Fitters hang a saw head from a crane when they take it off its beam. They need a lifting point on top of the head.

- The head weighs about 340 kg. Allow twice that for jerks: 6.7 kN, up to 15° off upright to the front or rear, as the head hangs askew.
- The point stands on a flat, horizontal steel plate, 25 mm thick, over the middle of the head's slide.
- From that middle, bolts stand 72 mm to the left and right, in pairs 22 mm in front and behind. Their hexagon heads are 21 mm across corners and must stay free for a socket.
- The shackle has a 19 mm pin and 27 mm between its jaws.
- It stays on the machine, in spray.
- Yearly need: 20.

A plain plate eye, welded upright on the head, needs no thread that could work loose or rust. It is laser-cut from 15 mm S235 and painted with the head. Fifteen millimetres sits easily between jaws 27 mm apart.

The foot is 110 mm wide. That gives a long weld on both faces and still leaves about 6 mm to the corners of the bolt heads. The sides taper to a rounded top so that the shackle can swing over.

The 22 mm hole gives the pin 3 mm of play and lies 35 mm up. Beside it, 66 × 15 mm of steel carries 6.7 kN at 7 MPa. Above it, 24 mm remains: two shear planes of 24 × 15 mm, about 9 MPa. Pulled 15° off, 1.7 kN at the top of the hole, 46 mm up, bends the foot with 80 N m on 110 × 15²/6 = 4,125 mm³, 19 MPa.

The part in build123d (millimetres):

```python
"""Lifting eye, drawn lying on its rear face: x runs to the right from the slide's middle, y up from the plate it stands on, z to the front."""

from build123d import *

EYE_W, EYE_H, EYE_T = 110, 70, 15
UP = Rot(0, 0, 0)


def outline(*corners, on=Plane.XY):
    """A closed sketch through its corners; a third number rounds that corner."""
    with BuildSketch(on) as sketch:
        with BuildLine():
            Polyline(*[c[:2] for c in corners], close=True)
        make_face()
        for x, y, radius in [c for c in corners if len(c) == 3]:
            fillet(sketch.vertices().sort_by_distance((x, y, 0))[0], radius)
    return sketch.sketch


def raise_plate(sketch, thickness):
    extrude(sketch, amount=thickness, dir=(0, 0, 1))


def drill(points, d, face=UP, depth=None):
    with Locations(face), Locations(*points):
        Hole(d / 2, depth)


w = EYE_W / 2
with BuildPart() as eye:
    raise_plate(outline((-w, 0), (w, 0), (w - 22, EYE_H, 35), (22 - w, EYE_H, 35)), EYE_T)
    drill([(0, EYE_H / 2)], 22)

result = eye.part
```
